- Turns with a quarter-turn latch and hooks behind a cabinet post, to hold a lift-off door on a moving vehicle.
- Datum: the latch's axis, on the shoulder of its spindle.
- Spindle: a 7 mm square that stands 2.8 mm beyond the shoulder, with an M5 thread in its end.
- Post: its rear face lies level with the shoulder, from 52 to 82 mm to one side of the axis.
- Turned by 90°, the cam must clear the post.
- Load: the 3.6 kg door thrown outward at 3 g and shared by two latches, about 55 N at the post.
- Coolant mist.
- Needed: 600 a year, four to a vehicle.

The post's face is level with the spindle's shoulder, so the cam can be a flat bar with no crank in it. That makes it a plain laser-cut blank of S235, tumbled and zinc plated against the mist.

It reaches 64 mm from the axis and so laps 12 mm behind the post. It is 18 mm wide with corners of 6 mm. Turned upright, only 9 mm points toward the post, far short of the 52 mm where the post begins.

The hole is 7.1 mm square. The plate is 3 mm thick and the square only 2.8, so the M5 screw clamps the cam and not the spindle's end.

The weakest section runs through the hole, with 10.9 mm of metal left. There 55 N at 52 mm gives 2,860 N mm on 16.4 mm³, about 175 MPa. Yield would come near 74 N, so the cam holds the door against shocks but not against a crowbar.

The model, in FreeCAD:

```python
"""Latch cam."""

import FreeCAD as App
import Part
from FreeCAD import Vector

TUBE = 30
DOOR_Y = 415
POST_Y = DOOR_Y - TUBE / 2
LATCH_Y = 333

reach = POST_Y - LATCH_Y - 3
cam = Part.makeBox(reach + 9, 18, 3, Vector(-9, -9, -3))
cam = cam.makeFillet(6, [e for e in cam.Edges if e.BoundBox.ZLength > 1])
cam = cam.cut(Part.makeBox(7.1, 7.1, 5, Vector(-7.1 / 2, -7.1 / 2, -4)))

result = cam
Part.show(result)
```
